Please design the main floor of a 150 kg mobile robot, 40 a year. Datum: its centre, x across, y forward, in mm.

Below it:
- Four castors at (±220, ±315), M8 bolts on 60 × 80. One castor may carry 850 N, and its wheel trails 38 mm behind the swivel axis.
- Two wheel hangers centred on (±153, 145), M6 screws from below on 44 × 70, through 4 mm.
- Two springs with 42 seats, which pass up through it at (±153, 0).
- A battery tray, 179 × 470 about (0, −145), welded on by its 4 mm sides.

On top stands a sheet box, 408 × 660, which carries the upper storeys. Over each spring's hole a sheet tower, 50 × 62, is welded on, and the spring pushes up against it.

M5 screws for covers: (±70, ±375), (±235, ±150).

M4 screws for units: (85, −250 ± 57), (−90, −250 ± 57), (±80, 258 ± 57), (±47, 110.6), (±35, 368), (±57, 280).

Cables with 30 mm grommets: (±180, −200), (0, 349), (0, 172).

The covers leave 560 × 840. Dry rooms.

One flat plate can carry everything named, so there is nothing to bend. It is laser cut from 5052 aluminium, which welds well to the box above, and then tapped.

The thickness is 6 mm. That gives the hangers' M6 screws one diameter of thread, with no loose nuts inside the box. The M5 and M4 screws use the same plate as their nut. Only the castors get clearance holes, 9 mm, because their bolts are the most heavily worked and take lock nuts.

Four of the M4 holes, at (85, −250 ± 57) and (−90, −250 ± 57), overlap the tops of the battery tray's sides by about 1.5 mm. A continuous weld would run into their threads, so the tray's weld stops 10 mm short of each hole, before and behind it. That leaves 422 mm of weld along each 470 mm side. The screws there must end within the plate's 6 mm, or they meet the tray: M4 × 8 reach only 5 mm into the plate, if the units' lugs are 3 mm thick.

The castor axes lie 18 mm outside the middle of the box's side walls, if those are 4 mm thick. A wheel that trails outward meets the floor 38 mm further out, so the load's lever is up to 56 mm. 850 N on it make 48 N m, which stress a strip of the plate 100 mm wide to 79 MPa. 5052-H32 yields at about 190 MPa, but at only about 90 where a weld has softened it: the plate holds, with little to spare beside the walls.

The outline is 540 × 820, 10 mm clear of the covers all round. The corners are rounded to 90 mm, which still leaves 7 mm of metal outside the nearest castor hole. The springs pass through 50 mm holes, 4 mm clear of their seats.

CAD program (FreeCAD, mm):

```python
"""Chassis shelf. Heights count from the floor: the underside lies at z = 155."""

import FreeCAD as App
import Part
from FreeCAD import Vector

CLEAR = {3: 3.4, 4: 4.5, 5: 5.5, 6: 6.6, 8: 9}
SHELF = dict(w=540, l=820, r=90, z=155, t=6, duct=30, motor_duct=(180, -200), front_duct=(0, 349), battery_duct=(0, 172))
BATTERY = dict(l=480, y=-145, play=0.6)
DOCK = dict(w=80, l=30)
CASTOR_HX = 80  # bolt holes apart, along the plate's length
CASTOR_HY = 60  # bolt holes apart, along its width
CASTOR = dict(x=220, y=315, holes=(CASTOR_HY, CASTOR_HX))
SWING = dict(x=153)
HANGER = dict(y=145, holes=(44, 70))
TOWER = dict(well=50)
SKIRT = dict(screw_in=48, end_y=423, side_x=283)
END_SKIRT = dict(screws=(-70, 70))
SIDE_SKIRT = dict(screws=(-150, 150))
CAMERA = dict(bracket=90, back=390)
CHARGER = dict(w=100, y=280)
UNIT_TAB = 14
MOTOR_CONTROLLER = dict(size=(140, 100, 35), at=(85, -250))
SAFETY_CONTROLLER = dict(size=(140, 100, 45), at=(-90, -250))
COMPUTER = dict(size=(150, 100, 45), at=(-80, 258))
POWER_UNIT = dict(size=(140, 100, 40), at=(80, 258))
BASE_UNITS = (MOTOR_CONTROLLER, SAFETY_CONTROLLER, COMPUTER, POWER_UNIT)


def corners(w, l, x=0, y=0):
    return [(x + i * w / 2, y + j * l / 2) for i in (-1, 1) for j in (-1, 1)]


def pair(span, y=0, x=0):
    return [(x - span / 2, y), (x + span / 2, y)]


def holes(points, d):
    return [Part.makeCylinder(d / 2, SHELF["t"], Vector(x, y, SHELF["z"])) for x, y in points]


def placed(x, y, turn):
    return App.Placement(Vector(x, y, 0), App.Rotation(Vector(0, 0, 1), turn))


HALF_TURNS = (placed(0, 0, 0), placed(0, 0, 180))
CASTOR_POINTS = corners(2 * CASTOR["x"], 2 * CASTOR["y"])
END_SKIRT_AT = [turn * placed(0, -SKIRT["end_y"], 0) for turn in HALF_TURNS]
SIDE_SKIRT_AT = [turn * placed(SKIRT["side_x"], 0, 90) for turn in HALF_TURNS]
SHELF_DUCTS = [*pair(2 * SHELF["motor_duct"][0], SHELF["motor_duct"][1]), SHELF["front_duct"], SHELF["battery_duct"]]
CAMERA_SCREWS = pair(CAMERA["bracket"] - 20, CAMERA["back"] - 22)
CHARGER_SCREWS = pair(CHARGER["w"] + UNIT_TAB, CHARGER["y"])
DOCK_Y = BATTERY["y"] + BATTERY["l"] / 2 + BATTERY["play"] + DOCK["l"] / 2
DOCK_SCREWS = pair(DOCK["w"] + UNIT_TAB, DOCK_Y)


def skirt_screws(place, skirt):
    points = [place.multVec(Vector(x, SKIRT["screw_in"], 0)) for x in skirt["screws"]]
    return [(p.x, p.y) for p in points]


def unit_screws(unit):
    x, y = unit["at"]
    return [(x, y + side * (unit["size"][1] + UNIT_TAB) / 2) for side in (-1, 1)]


s = SHELF
shelf = Part.makeBox(s["w"], s["l"], s["t"], Vector(-s["w"] / 2, -s["l"] / 2, s["z"]))
shelf = shelf.makeFillet(s["r"], [e for e in shelf.Edges if e.BoundBox.ZLength > s["t"] / 2])

cuts = holes([p for at in CASTOR_POINTS for p in corners(*CASTOR["holes"], *at)], CLEAR[8])
cuts += holes([p for side in (-1, 1) for p in corners(*HANGER["holes"], side * SWING["x"], HANGER["y"])], 6)
cuts += holes(pair(2 * SWING["x"]), TOWER["well"])
cuts += holes(SHELF_DUCTS, s["duct"])
cuts += holes([p for places, skirt in ((END_SKIRT_AT, END_SKIRT), (SIDE_SKIRT_AT, SIDE_SKIRT)) for at in places for p in skirt_screws(at, skirt)], 5)
# The tray's weld stops 10 short of the motor and safety controllers' holes, and their screws end within the plate
cuts += holes([*(p for unit in BASE_UNITS for p in unit_screws(unit)), *DOCK_SCREWS, *CAMERA_SCREWS, *CHARGER_SCREWS], 4)

result = shelf.cut(cuts)
Part.show(result)
```
